Two identical plates, one above and one below, hold the folding blades of a drone's propeller. Design that plate. Origin on the rotor axis, in mm.

- A shaft pilot, 4.97 across, centres both plates.
- M3 screws at (0, ±8) fix them to the motor. Its boss has a flat face 22 across.
- Each blade turns on an M3 pivot screw at (±15.5, 0). Sleeves, 5 across and 6 long, keep the plates apart at all four screws.
- Washers 15 across lie round the pivots and need support over their whole face.
- Each blade pulls outward with 850 N at 4,600 rpm, shared by both plates. Drive torque is 1.3 N m.
- Rain and sun; balance matters.
- Quantity: 40,000 a year.

At 40,000 a year a flat part belongs in a press tool. One compound die pierces and blanks 5052-H32 sheet in a single stroke, so holes and outline stay concentric, which helps balance. Tumbling removes the burr and anodising protects the plate.

The washers set the length: 2 x (15.5 + 7.5) = 46 mm. The plate is 26 mm wide at the middle, where three holes lie in line, and tapers toward the pivots.

Each plate takes 425 N per blade. At a pivot, 14.3 mm of metal remains beside the hole. With 1.9 mm thickness that gives 16 MPa, and the screw bears on the hole with about 75 MPa. Both are well below yield. The narrowest web, 3.4 mm, is wider than the sheet is thick, so the holes pierce cleanly.

CAD program (build123d, mm):

```python
"""Hub plate."""

import math
from build123d import *

HUB_PILOT = 5
HUB_T = 1.9
HUB_L = 46
HUB_W = 26
PIVOT = 15.5
HUB_SCREW = 8
HUB_HOLE = 3.2
ADD = Mode.ADD
CUT = Mode.SUBTRACT
Z = Vector(0, 0, 1)


def both(points):
    """The points and their mirror images across the centre line."""
    return [(side * x, y) for x, y in points for side in (1, -1)]


def mirrored(half):
    return half + [(-p[0], *p[1:]) for p in reversed(half)]


def corners(points):
    """Each corner with its radius and the directions of the edges that meet there."""
    spots = [Vector(p[0], p[1]) for p in points]
    for k, p in enumerate(points):
        yield spots[k], p[2] if len(p) > 2 else 0, (spots[k] - spots[k - 1]).normalized(), (spots[(k + 1) % len(spots)] - spots[k]).normalized()


def inset(points, by):
    """An anticlockwise outline, moved inward."""
    moved = []
    for spot, r, before, after in corners(points):
        spot += Z.cross(before + after) * (by / (1 + before.dot(after)))
        moved.append((spot.X, spot.Y, r and max(r - by * math.copysign(1, before.cross(after).Z), 0.3)))
    return moved


def sketch(points):
    """A face from corners (x, y) and rounded corners (x, y, radius)."""
    edges, ends = [], []
    for spot, r, before, after in corners(points):
        half = math.acos(max(-1, min(1, before.dot(after)))) / 2
        start, end = spot - before * r * math.tan(half), spot + after * r * math.tan(half)
        ends.append((start, end, r and Edge.make_three_point_arc(start, spot + (after - before).normalized() * r * (1 / math.cos(half) - 1), end)))
    for (_, end, arc), (start, _, _) in zip(ends, ends[1:] + ends[:1]):
        edges += [arc] if arc else []
        edges += [Edge.make_line(end, start)] if (start - end).length > 1e-6 else []
    return Face(Wire(edges))


def lofted(rows, on=Plane.XY, mode=ADD):
    """Loft through rows of (height, outline)."""
    loft([on.offset(z) * sketch(points) for z, points in rows], ruled=True, mode=mode)


def pad(points, start, end, draft=0, on=Plane.XY, mode=ADD):
    """Extrude an outline; with draft it narrows toward its end."""
    if draft:
        lofted([(start, points), (end, inset(points, abs(end - start) * math.tan(math.radians(draft))))], on, mode)
    else:
        extrude(on.offset(start) * sketch(points), amount=end - start, dir=on.z_dir, mode=mode)


def posts(spots, d, start, end, draft=0, on=Plane.XY, mode=ADD):
    """A pattern of round bosses, d across at their start."""
    length, way = abs(end - start), on.z_dir * math.copysign(1, end - start)
    tip = d / 2 - length * math.tan(math.radians(draft))
    seats = [Plane(on.from_local_coords((x, y, start)), x_dir=on.x_dir, z_dir=way) for x, y in spots]
    add([Solid.make_cone(d / 2, tip, length, seat) if draft else Solid.make_cylinder(d / 2, length, seat) for seat in seats], mode=mode)


def holes(spots, d, start, end, draft=0, on=Plane.XY):
    posts(spots, d, start, end, draft, on, CUT)


CENTRE = [(0, 0)]
HUB_SCREWS = [(0, HUB_SCREW), (0, -HUB_SCREW)]
HUB_OUTLINE = mirrored([(4, -HUB_W / 2, 6), (HUB_L / 2, -6, 6), (HUB_L / 2, 6, 6), (4, HUB_W / 2, 6)])
HUB_HOLES = both([(PIVOT, 0)]) + HUB_SCREWS

with BuildPart() as plate:
    pad(HUB_OUTLINE, 0, HUB_T)
    holes(HUB_HOLES, HUB_HOLE, 0, HUB_T)
    holes(CENTRE, HUB_PILOT, 0, HUB_T)

result = plate.part
```
